- Spacer that carries the front left wheel unit of a 1 t rail cart below its frame.
- Datum: underside of a frame beam, 80 mm wide, with its long edges rounded to 8 mm.
- Below it, a 170 × 150 mm pad, 12 mm thick, must lie with its lower face 54 mm under the datum, centred on the beam.
- The pad has a 56 mm hole in its middle and four M12 holes on 130 × 110 mm; screws may come through its top, so keep clear of them.
- Load: 7.5 kN upward from the wheel and a 620 N m tilt in an emergency stop.
- Indoors. The wheel unit is levelled afterwards, below the pad. One per cart, 50 a year.

The gap to fill is 54 − 12 = 42 mm, so the part is a short column with a free choice of section. I saw it from 80 × 80 × 4 mm S235 box section. It is as wide as the beam, which puts two of its walls in line with the beam's own sides.

The tilt governs. The section modulus is roughly 28,000 mm³, so 620,000/28,000 gives 22 MPa, and the 7.5 kN adds about 6 MPa over some 1,170 mm² of wall. A solid block would only add weight.

The outer faces lie 40 mm from the centre. The nearest M12 holes begin at 55 − 6 = 49 mm, so the screw tips come through beside the column. Both ends are plain saw cuts and are welded all round; under the beam's rounded edges the weld fills the groove. Final levelling is done below the pad, so the ends need no machining.

The model, in FreeCAD:

```python
"""Pedestal, drawn upside down: z = 0 is the beam's underside, and z runs down to the pad."""

import FreeCAD as App
import Part
from FreeCAD import Vector

DECK_T = 5
DECK_H = 470
UNDER_DECK = DECK_H - DECK_T
BEAM_W = 80
BEAM_H = 60
BEAM_WALL = 4
BEAM_R = 8
UNDER_BEAM = UNDER_DECK - BEAM_H
SHIM_T = 2
FIXED_PAD_T = 12
GUIDE_H = 40
PAD_T = 15
PAD_SKIM = 1
MOUNT_TOP = UNDER_BEAM - SHIM_T - PAD_T + PAD_SKIM - GUIDE_H
PEDESTAL_H = UNDER_BEAM - FIXED_PAD_T - SHIM_T - MOUNT_TOP


def rounded_box(w, h, length, r):
    box = Part.makeBox(w, h, length, Vector(-w / 2, -h / 2, 0))
    upright = [e for e in box.Edges if abs(e.Vertexes[0].Z - e.Vertexes[-1].Z) > length / 2]
    return box.makeFillet(r, upright)


def box_section(w, h, length):
    outer = rounded_box(w, h, length, BEAM_R)
    inner = rounded_box(w - 2 * BEAM_WALL, h - 2 * BEAM_WALL, length, BEAM_R - BEAM_WALL)
    return outer.cut(inner)


def make_pedestal():
    return box_section(BEAM_W, BEAM_W, PEDESTAL_H)


result = make_pedestal()
Part.show(result)
```
